- Carries the current of a slide-in battery to a circuit board: 4 A at full load, through one contact per pole.
- Datum (mm): y = 0 on the face of the battery bay's front wall, positive toward the battery; z = 0 on the board's underside.
- Board: 0.8 thick, with a ⌀1.6 plated hole at y 2.15.
- Battery: slides in toward the wall. When home, its flat metal pole face stands at y 2.6, from z −7.3 to −12.3, at the end of a slot 2.8 wide.
- Bay floor: z −14.4.
- The battery is changed often and may stop a few tenths off its place. Its push must not work on the solder joint.
- Yearly need: 400,000.

With only 2.6 mm between wall and pole face, a straight finger would be too stiff or would lean on its solder. A hairpin gains length by going down and back up. It is phosphor bronze strip, 0.2 × 2.0 mm, blanked and formed on a press.

From the board the strip jogs over until its back leg lies on the wall, so the wall takes the battery's push. It turns just above the bay floor and rises, leaning 21° from the vertical, to a rounded crest. Free, the crest stands at y 3.6, so the battery closes it by 1.0 mm. That leaves force in hand if the pack stops short.

The force is an estimated 1.3 N. About 5 mm below the crest, the bend sees 1.3 × 5 / (2 × 0.2² / 6) = 490 MPa, so the strip must be of spring temper. Gold plating keeps resistance low at this light force.

The tail narrows to 1.5 mm for the hole, and its shoulders stop against the board.

The part in CadQuery (millimetres):

```python
"""Spring contact. The constants count from the whole product's origin, where the brief's datum lies at y -13.1, z 18.5; PLATE_Y is the battery's pole face."""

import math
import cadquery as cq

BAY_END = -13.1
BOARD_Z = 18.5
CONTACT_Y = -10.95
CONTACT_W = 2
CONTACT_T = 0.2
CONTACT_R = 0.6
TAIL_W, TAIL_L = 1.5, 1.5
CONTACT_NECK, CONTACT_JOG, CONTACT_FOOT_Z, CONTACT_FOOT = 0.8, 45, 4.4, 0.3  # a hairpin, whose back leg lies on the bay's front wall
CONTACT_LEAN, CONTACT_TURN, CONTACT_TIP, CONTACT_TRAVEL = 21, 55, 0.8, 1  # the plate closes it by its travel, for 1.3 N
PLATE_Y = -10.5


def contact_bends():
    """From the board downward: the turn of each bend of the contact, and the straight before it."""
    r, jog = CONTACT_R + CONTACT_T / 2, math.radians(CONTACT_JOG)
    back = BAY_END + CONTACT_T / 2
    slant = (CONTACT_Y - back - 2 * r * (1 - math.cos(jog))) / math.sin(jog)
    leg = BOARD_Z - CONTACT_NECK - 2 * r * math.sin(jog) - slant * math.cos(jog) - r - CONTACT_FOOT_Z
    crest = PLATE_Y + CONTACT_TRAVEL - CONTACT_T / 2
    rise = (crest - back - CONTACT_FOOT - 2 * r) / math.sin(math.radians(CONTACT_LEAN))
    return ((CONTACT_NECK, CONTACT_JOG), (slant, -CONTACT_JOG), (leg, -90), (CONTACT_FOOT, CONTACT_LEAN - 90), (rise, -CONTACT_TURN))


def contact_middle():
    """The strip's middle line as (y, z, heading): its start, the start, middle and end of each bend, its tip."""
    y, z, heading = 0, CONTACT_T / 2, math.pi
    middle = [(TAIL_L, z, heading)]
    for length, turn in contact_bends():
        y += length * math.cos(heading)
        z += length * math.sin(heading)
        r = math.copysign(CONTACT_R + CONTACT_T / 2, turn)
        for part in (0, 0.5, 1):
            h = heading + math.radians(turn) * part
            middle.append((y + r * (math.sin(h) - math.sin(heading)), z + r * (math.cos(heading) - math.cos(h)), h))
        y, z, heading = middle[-1]
    middle.append((y + CONTACT_TIP * math.cos(heading), z + CONTACT_TIP * math.sin(heading), heading))
    return middle


def make_spring_contact():
    """Lies as it is stamped: the tail toward +y, the leg toward -y, the crest toward +z.
    So its y is the brief's z, from the board's underside, and its z is the brief's y, less 2.05."""
    middle = contact_middle()
    left, right = (
        [(y - side * math.sin(h), z + side * math.cos(h)) for y, z, h in middle]
        for side in (CONTACT_T / 2, -CONTACT_T / 2)
    )
    outline = cq.Workplane("YZ").moveTo(*right[0])
    for side in (left, right[::-1]):
        outline = outline.lineTo(*side[0])
        for i in range(1, len(side) - 1, 3):
            outline = outline.lineTo(*side[i]).threePointArc(side[i + 1], side[i + 2])
        outline = outline.lineTo(*side[-1])
    contact = outline.close().extrude(CONTACT_W / 2, both=True)

    beside_tail = (
        cq.Workplane("XY")
        .pushPoints([(-CONTACT_W / 2, TAIL_L / 2), (CONTACT_W / 2, TAIL_L / 2)])
        .rect(CONTACT_W - TAIL_W, TAIL_L)
        .extrude(CONTACT_T)
    )
    return contact.cut(beside_tail)


result = make_spring_contact()
```
